Each of a robot's two safety laser scanners (250 g) needs a carrier that lets a fitter level its scan plane with the covers on. Take the scanner's axis as the origin.

- The scanner stands on the carrier. It has M4 threads, 9 mm deep, on a 22 mm radius at 45°, 165° and 285°. Two 14 mm sockets project 8 mm down from its foot, at (0, 0) and (-4, 16), and their cables leave downward.
- Above is a steel roof, its underside 14 mm over the scanner's foot. It is cut away round the scanner, which is 86 mm high and rises through it. Three M5 x 30 countersunk screws come down through it at (-58, 25), (4, -65) and (39, -35), turned from above. Soft 14 mm columns round them push the carrier down.
- At one of the two scanners, a 25 mm rubber stop hangs from the roof at (-66, -35) and reaches below the carrier's level.
- The body's corner wall has an inner radius of 127 mm about (-51, -55).
- Yearly need: 400.

The carrier hangs from three screws, so it needs threads at those points and enough stiffness not to shake the scan plane. A 6 mm plate of aluminium 5052-H32 gives M5 more than one diameter of thread and needs no nuts underneath. It is laser-cut, tapped and black anodised.

Turning the far screw once moves it 0.8 mm over a 109 mm base, which tilts the scanner by 0.4°. The two near screws have bases of only 46 and 44 mm, so a turn of either tilts it by 1.0°. A tenth of a turn is then 0.1°, which is fine enough to set by hand. The scanner's axis lies 9 mm outside the screws' triangle, but the compressed columns easily hold 250 g steady.

The outline is an angular hook. Its cut-out corner stays 22 mm clear of the rubber stop, and its outer corners keep inside the body's curved wall. One slot, 18 mm wide, clears both sockets. Three 4.5 mm holes take the scanner's M4 screws from below. Corners are rounded to 6 mm.

CAD program (CadQuery, mm):

```python
"""Scanner plate. Hangs from the top plate on three levelling screws; its origin is the scanner's axis."""

import math
import cadquery as cq

CLEAR = {3: 3.4, 4: 4.5, 5: 5.5, 6: 6.6, 8: 9, 10: 11}  # clearance holes, ISO 273
PLATE = 6
SCANNER_XY = (396, 260)
LEVEL_SCREWS = [(338, 285), (400, 195), (435, 225)]
SCANNER_SCREW_R = 22


def circle(pcd, count, start=0):
    """The points of a bolt circle."""
    angles = [math.radians(start + k * 360 / count) for k in range(count)]
    return [(pcd / 2 * math.cos(a), pcd / 2 * math.sin(a)) for a in angles]


SCANNER_SCREWS, SCANNER_SOCKETS = circle(2 * SCANNER_SCREW_R, 3, 45), [(0, 0), (-4, 16)]

socket_x, socket_y = SCANNER_SOCKETS[1]

plate = (
    cq.Workplane("XY")
    .polyline([(-70, 0), (-24, 0), (-24, -77), (4, -77), (54, -45), (54, -8), (4, 50), (-70, 50)])
    .close()
    .extrude(-PLATE)
    .edges("|Z")
    .fillet(6)
    .pushPoints([(x - SCANNER_XY[0], y - SCANNER_XY[1]) for x, y in LEVEL_SCREWS])
    .hole(5)
    .pushPoints(SCANNER_SCREWS)
    .hole(CLEAR[4])
    .pushPoints([(socket_x / 2, socket_y / 2)])
    .slot2D(math.hypot(socket_x, socket_y) + 18, 18, math.degrees(math.atan2(socket_y, socket_x)))
    .cutThruAll()
)

result = plate
```
